Under a heated block lies a flat 900 W heater, 276 by 228 by 3 mm. The part wanted supports the heater from below and carries its temperature sensors.

Datum: block's centre.
- Block and heater weigh 8.1 kg together. They stand through this part on four ceramic spacers, 14 mm diameter, at (±94, ±70.5). M5 screws pass through there into cold pedestals.
- Working temperature 260 °C, from a cold start each day.
- Thermostat at (20, 45), thermal fuse at (44, 45) and surface probe at (-30, 23.5), each with an M4 stud 3.5 mm long. They must read the heater's true temperature and must not touch it.
- To pass freely: a block probe at (0, 23.5), 11.5 mm over its corners, and a 10 mm heater lead-out at (66, 45).
- 400 pieces a year.

The sensors should see the heater's average and not a local spot, so the plate must conduct. 6061 aluminium carries heat about ten times better than stainless. It softens at 260 °C, but 8.1 kg on four supports hardly stresses it.

The outline is 276 by 228 mm, the same as the heater, so all of it is backed. A thickness of 4 mm gives each M4 stud five turns of thread and keeps its end 0.5 mm below the heater.

The plate grows against the cold pedestals. At 117.5 mm from the centre, 240 K moves a hole by 117.5 × 25e-6 × 240 = 0.71 mm. The 6.6 mm screw holes allow 0.8 mm. Two 14 mm holes pass the block probe and the lead-out. The plate is laser-cut flat, and the three sensor threads are tapped in a jig.

The part in CadQuery (millimetres):

```python
"""Backing plate."""

import cadquery as cq

SIDES = (-1, 1)


def corners(x, y):
    return [(i * x, j * y) for i in SIDES for j in SIDES]


TUBE_PITCH = 47
BLOCK_L = 280
BLOCK_W = 232
BLOCK_SCREW_WAY = 6.6
BACKING_T = 4
PEDESTALS = corners(2 * TUBE_PITCH, 1.5 * TUBE_PITCH)
PROBE_AT, HEATER_PROBE_AT, CUT_OUT_Y = (0, TUBE_PITCH / 2), (-30, TUBE_PITCH / 2), 45
THERMOSTAT_AT, FUSE_AT, HEATER_LEAD_AT = [(x, CUT_OUT_Y) for x in (20, 44, 66)]


def make_backing_plate():
    return (
        cq.Workplane("XY")
        .box(BLOCK_L - 4, BLOCK_W - 4, BACKING_T, centered=(True, True, False))
        .edges("|Z")
        .fillet(5)
        .faces(">Z")
        .workplane(origin=(0, 0, BACKING_T))
        .pushPoints(PEDESTALS)
        .hole(BLOCK_SCREW_WAY)
        .pushPoints([PROBE_AT, HEATER_LEAD_AT])
        .hole(14)
        .pushPoints([THERMOSTAT_AT, FUSE_AT, HEATER_PROBE_AT])
        .hole(4)
    )


result = make_backing_plate()
```
